Finger and thumb must be able to draw the battery out of a small drone's belly, and this part closes the bay and carries the pack. Datum: middle of the flat underside, z up, in mm. The opening is x ±34, y −15.5 to 24, up to a ledge at z 3.6; above, it narrows to x ±30, except for a way 22.6 wide, centred on y 0, that stays at ±34. That way offers a catching edge at z 4.45, with 1.4 of depth behind it. Finger scoops lie outside both ends. The skin, which this part continues, is 0.85 thick, flat to a radius of 32.5 about the datum, and curves up from there with a radius of 25. It holds a centred pack, 58 × 30 × 20, 51 g; a power socket, 15.6 × 5.6 × 7, its face upward at (−3, 19.5, 18.2), 0.8 below the face of the fixed plug that it meets; and a charging plug, 7.5 × 5.7 × 12.3, its back at (−21, 19.9, 9.2). Above, screw ends hang to z 27.2 at (±12.75, ±12.75), and foam pads to z 26.2 at (±12.75, 0). Yearly need: 100.

Latches, cradle and cover in one piece, 100 times a year, suit PA12 powder printing. I print it on its side, so that the latches bend along the layers.

Each latch is a hairpin: a 1.5 mm wall beside the pack, and a 1.3 mm leaf that hangs from its top at z 13. The fingers press the leaf's free end. Its barbs catch 0.8 mm deep, for which the end moves about 1.6 mm; the 1.7 mm gap behind stops it there. The strain stays below 1.5 × 1.3 × 1.7 / 13² = 2.0 %. A small lip at the foot of each leaf gives a grip for pulling.

The plate's stops end 0.6 mm short of the ledge, so the barbs can click past their edge. Two bosses then squeeze the foam pads by 1.1 mm, which takes out the rattle. They stand on 6 mm tongues over the pack, which also keep it from the screw ends.

CAD program (build123d, mm):

```python
"""Battery hatch."""

from build123d import *

UP = (Align.CENTER, Align.CENTER, Align.MIN)
DOWN = (Align.CENTER, Align.CENTER, Align.MAX)
CUT = Mode.SUBTRACT


def level(z):
    return Plane.XY.offset(z)


def pair(x, y):
    return [(-x, y), (x, y)]


BALL_R, WALL = 60, 0.85
EQUATOR, TOP = 38, 70
BOTTOM_BLEND = 25
TOP_BLEND = 0.6
SLOT_H = 14
SLOT_LOW = EQUATOR - SLOT_H / 2
GLUE = 0.1
PRINT_GAP = 0.3
DECK_T = 0.8
LOWER_DECK_Z = SLOT_LOW - DECK_T
STACK_PITCH = 25.5
BATTERY, BATTERY_Z = (58, 30, 20), 1.7
BAY_X = 30
BAY_Y = (-15.5, 24)
BAY_CORNER = 1.5
BAY_WALL = 0.85
HATCH_X, HATCH_SEAT, HATCH_STOP_W, RIB_W = 34, 3.6, 3.8, 1.2  # the hatch carries pack and socket, and comes out with them
OVERTRAVEL, SOCKET_GAP = 0.6, 0.8
LATCH_W, LATCH_WALL, LATCH_GAP, LATCH_T, LATCH_Z, LATCH_SLIT, LATCH_LIP = 14, 1.5, 1.7, 1.3, 13, 0.6, (1.5, 11, 1.6)
LATCH_SILL, LATCH_FLARE = 5, 7  # the wall's foot: how far it reaches inward from the wall's outer face, and how high it is flared
BARB, BARB_W, BARB_SPAN, BARB_LAND, BARB_H, CATCH_Z = 0.8, 3, 22, 0.4, 3.5, HATCH_SEAT + BAY_WALL  # one on each side of the finger
GUARD_W, GUARD_GAP = 6, 0.2  # two tongues between the pack and the speed controller's screws
GUARD_Z = BATTERY_Z + BATTERY[2] + GUARD_GAP
PAD, PAD_SQUEEZE = (8, 8, 4), 1.1  # they keep the hatch from rattling on its barbs
PLUG = (15.6, 5.6)
PLUG_AT = (-3, 19.5, 19)
PLUG_NOSE = (13.8, 4, 4)
SOCKET_L = 7
SOCKET_AT = Vector(PLUG_AT) - (0, 0, SOCKET_GAP)
BALANCE = (7.5, 5.7, 12.3)
BALANCE_AT = (-21, 19.9, 9.2)
BALANCE_FORK = 2
CRADLE_H = 5


def ball(inset=0.0):
    """The whole skin, or the room that lies so far inside it."""
    with BuildPart() as p:
        with BuildSketch(Plane.XZ) as s:
            with Locations((0, EQUATOR)):
                Circle(BALL_R - inset)
            with Locations((0, inset)):
                Rectangle(2 * BALL_R, TOP - 2 * inset, align=(Align.MIN, Align.MIN), mode=Mode.INTERSECT)
            fillet(s.vertices().group_by(Axis.Y)[0].sort_by(Axis.X)[-1], BOTTOM_BLEND - inset)
            if not inset:
                fillet(s.vertices().group_by(Axis.Y)[-1].sort_by(Axis.X)[-1], TOP_BLEND)
        revolve(axis=Axis.Z)
    return p.part


def slab(x, y, z):
    return Solid.make_box(x[1] - x[0], y[1] - y[0], z[1] - z[0], Plane((x[0], y[0], z[0])))


def bay_outline(half_length, grow=0.0):
    with BuildSketch() as s:
        with Locations((0, sum(BAY_Y) / 2)):
            RectangleRounded(2 * (half_length + grow), BAY_Y[1] - BAY_Y[0] + 2 * grow, BAY_CORNER + grow)
    return s.sketch


def hatch_outline():
    """The plate, notched for the latches' leaves."""
    with BuildSketch() as s:
        add(bay_outline(HATCH_X, -PRINT_GAP))
        with Locations(*pair(HATCH_X, 0)):
            Rectangle(2 * (PRINT_GAP + LATCH_T + LATCH_GAP), BARB_SPAN + 2 * LATCH_SLIT, mode=CUT)
    return s.sketch


def latch():
    """The one at +x."""
    face = HATCH_X - PRINT_GAP
    leaf, wall = face - LATCH_T, face - LATCH_T - LATCH_GAP
    with BuildPart() as p:
        with BuildSketch(Plane.XZ) as s:
            Polygon((wall - LATCH_WALL, 0), (wall, 0), (wall, LATCH_Z), (leaf, LATCH_Z), (leaf, 0), (face, 0), (face, LATCH_Z + LATCH_T),
                    (wall - LATCH_WALL, LATCH_Z + LATCH_T), align=None)
            fillet(s.vertices().group_by(Axis.Y)[1], LATCH_GAP / 3)
            fillet(s.vertices().group_by(Axis.Y)[-1], LATCH_T)
        extrude(amount=LATCH_W / 2, both=True)
        with BuildSketch(Plane.YZ.offset(wall)):
            Polygon(*pair(BARB_SPAN / 2, BATTERY_Z), *pair(LATCH_W / 2, LATCH_FLARE)[::-1], align=None)
        extrude(amount=-LATCH_WALL)
        add(slab((leaf, face), (-BARB_SPAN / 2, BARB_SPAN / 2), (0, CATCH_Z + BARB_H)))
        with BuildSketch(*[Plane.XZ.offset(k * (BARB_SPAN - BARB_W) / 2) for k in (-1, 1)]):
            Polygon((face, CATCH_Z), (HATCH_X + BARB, CATCH_Z), (HATCH_X + BARB, CATCH_Z + BARB_LAND), (face, CATCH_Z + BARB_H), align=None)
        extrude(amount=BARB_W / 2, both=True)
        with Locations((face, 0)):  # the lip by which the hatch is drawn
            Box(*LATCH_LIP, align=(Align.MIN, Align.CENTER, Align.MIN))
    return p.part


end, side, top = HATCH_X - PRINT_GAP, BATTERY[1] / 2 + GUARD_GAP, GUARD_Z + BAY_WALL
reach, seat = (STACK_PITCH + GUARD_W) / 2, SOCKET_AT.Z - SOCKET_L
plate, hairpin = hatch_outline(), latch()
with BuildPart() as inside:  # all that stands on the skin
    with BuildSketch():  # rim and ribs, on which the battery lies
        add(plate)
        offset(amount=-RIB_W, kind=Kind.INTERSECTION, mode=CUT)
        with GridLocations(STACK_PITCH, 0, 2, 1):
            Rectangle(2 * RIB_W, 2 * side)
        Rectangle(BATTERY[0], 2 * RIB_W)
        with GridLocations(2 * (end - LATCH_T - LATCH_GAP) - LATCH_SILL, 0, 2, 1):
            Rectangle(LATCH_SILL, 2 * side)
    extrude(amount=BATTERY_Z)
    with BuildSketch():  # four stops, which meet the bowl's seat
        with Locations((0, sum(BAY_Y) / 2)):
            with GridLocations(HATCH_X + BAY_X, BAY_Y[1] - BAY_Y[0] - HATCH_STOP_W, 2, 2):
                Rectangle(end - BAY_X - PRINT_GAP, HATCH_STOP_W)
        add(plate, mode=Mode.INTERSECT)
    extrude(amount=HATCH_SEAT - OVERTRAVEL)
    with Locations((*BALANCE_AT[:2], 0)):  # fork for the balance plug
        Box(BALANCE_FORK, BALANCE[1] + 2 * (GLUE + BAY_WALL) - GLUE, BALANCE_AT[2], align=(Align.MAX, Align.CENTER, Align.MIN))
    with Locations(BALANCE_AT):
        Box(2 * BALANCE[0], BALANCE[1] + GLUE, BALANCE[2], mode=CUT)
    with GridLocations(STACK_PITCH, 0, 2, 1):  # guards, each on its post
        with Locations((0, side + BAY_WALL / 2, 0)):
            Box(GUARD_W, BAY_WALL, top, align=UP)
        with Locations((0, 0, GUARD_Z)):
            Box(GUARD_W, 2 * side, BAY_WALL, align=UP)
    with BuildSketch(level(top)):  # bosses that meet the pads, well before a screw can meet a guard
        with GridLocations(STACK_PITCH, 0, 2, 1):
            Circle(GUARD_W / 2 - GLUE)
            Circle(GUARD_W / 2 - BAY_WALL, mode=CUT)
    extrude(amount=LOWER_DECK_Z - PAD[2] + PAD_SQUEEZE - top)
    add(slab((-reach, reach), (side, side + BAY_WALL), (seat - BAY_WALL, seat + CRADLE_H)))
    with BuildSketch(*[Plane.YZ.offset(PLUG_AT[0] + k * (PLUG[0] / 2 + GLUE + BAY_WALL / 2)) for k in (-1, 1)]):  # the socket's cradle
        Polygon((side, 0), (side + 2 * RIB_W, 0), (side + 2 * RIB_W, seat - 3 * RIB_W), (BAY_Y[1] - 2 * PRINT_GAP, seat - BAY_WALL),
                (BAY_Y[1] - 2 * PRINT_GAP, seat + CRADLE_H), (side, seat + CRADLE_H), align=None)
    extrude(amount=BAY_WALL / 2, both=True)
    add(slab((PLUG_AT[0] - PLUG[0] / 2 - GLUE, PLUG_AT[0] + PLUG[0] / 2 + GLUE), (side, PLUG_AT[1] + PLUG[1] / 2), (seat - BAY_WALL, seat + CRADLE_H)))
    with Locations((*PLUG_AT[:2], seat)):
        Box(PLUG[0] + 2 * GLUE, PLUG[1] + GLUE, CRADLE_H, align=UP, mode=CUT)
        Box(PLUG_NOSE[0], PLUG[1], BAY_WALL, align=DOWN, mode=CUT)
    add(ball(WALL / 2), mode=Mode.INTERSECT)
with BuildPart() as p:
    add(ball() - ball(WALL))
    extrude(plate, amount=HATCH_SEAT, mode=Mode.INTERSECT)
    add(inside.part)
    with PolarLocations(0, 2):
        add(hairpin)

result = p.part
```
